A plastic hood on the flat side of a servo motor covers the power connections, and water jets must not pass under it or along the 6.5 mm lead that leaves it. With x from the motor's mounting face and heights from the flat, the hood's rim runs from x = 44 to 78.6 and is 16.6 mm wide, with 3 mm corners and 1.6 mm walls; stops hold it 1.1 mm off the flat, but only two M2.5 screws, one on each long side, pull it down. The lead passes the front wall on the middle line at a height of 6.7, through an arched notch of 4.2 mm radius that is 0.4 mm wider a side at its foot, and a rib stands behind at x = 47.5.

Rim and lead meet at the front notch, and two separate seals would leak where they touch. One NBR moulding serves both; a side pin in the tool forms the lead's hole.

The flat rim is 1.5 mm thick and is pressed to 1.1. With only two screws, a hard rubber would bow the hood between them, so the compound is a soft 50 Shore A. The rim is 1.8 mm wide, slightly more than the wall above it.

Round the lead stands an arch of 4.5 mm radius, which the notch squeezes by 0.3 mm. It widens toward the flat like the notch, so the hood wedges down over it. The hole is 6.1 mm, tight on the lead.

A collar 1.5 mm thick sits between front wall and rib and keeps the seal from being drawn out. A tapered nose runs 3 mm ahead of the hood and eases the lead's bend.

The part in build123d (millimetres):

```python
"""Outlet seal. A flat rim under the cover, and a grommet round the lead with a collar behind the cover's front wall."""

from build123d import *

GROMMET_R = 4.5
JACKET_GRIP = 0.4  # the seal's hole is this much smaller than the lead
COVER_FRONT = 44
COVER_REAR = 78.6
COVER_W = 16.6
COVER_WALL = 1.6
COVER_R = 3
SEAL_T = 1.5
SEAL_COLLAR = 1.5
SEAL_NOSE = 3
POWER_H = 6.7
NOTCH_FLARE = 0.4
COLLAR_AT = COVER_FRONT + COVER_WALL + 0.2
POWER_D = 6.5


def arch(plane, foot, centre, r, aside=0.0, flare=0.0):
    """An arch that stands on x = foot of its plane, wider there by flare, and closes with radius r about x = centre."""
    with BuildSketch() as outline:
        with BuildLine():
            Polyline((centre, aside + r), (foot, aside + r + flare), (foot, aside - r - flare), (centre, aside - r))
            ThreePointArc((centre, aside - r), (centre + r, aside), (centre, aside + r))
        make_face()
    return plane * outline.sketch


def across(x):
    return Plane(origin=(x, 0, 0), x_dir=(0, 0, 1), z_dir=(1, 0, 0))


def cover_plan(z, inset):
    with BuildSketch() as plan:
        with Locations(((COVER_FRONT + COVER_REAR) / 2, 0)):
            RectangleRounded(COVER_REAR - COVER_FRONT - 2 * inset, COVER_W - 2 * inset, max(COVER_R - inset, 0.5))
    return Plane.XY.offset(z) * plan.sketch


with BuildPart() as seal:
    with BuildSketch():
        add(cover_plan(0, 0))
        add(cover_plan(0, COVER_WALL + 0.2), mode=Mode.SUBTRACT)
    extrude(amount=SEAL_T)
    loft([arch(across(x), 0, POWER_H, r, flare=NOTCH_FLARE) for x, r in ((COVER_FRONT - SEAL_NOSE, GROMMET_R - 0.4), (COVER_FRONT - 0.5, GROMMET_R), (COLLAR_AT, GROMMET_R))], ruled=True)
    extrude(arch(across(COLLAR_AT), 0, POWER_H - 0.5, GROMMET_R + 0.6), amount=SEAL_COLLAR, dir=(1, 0, 0))
    with BuildSketch(across(COVER_FRONT - SEAL_NOSE)):
        with Locations((POWER_H, 0)):
            Circle((POWER_D - JACKET_GRIP) / 2)
    extrude(amount=COLLAR_AT + SEAL_COLLAR - COVER_FRONT + SEAL_NOSE, mode=Mode.SUBTRACT)

result = seal.part
```
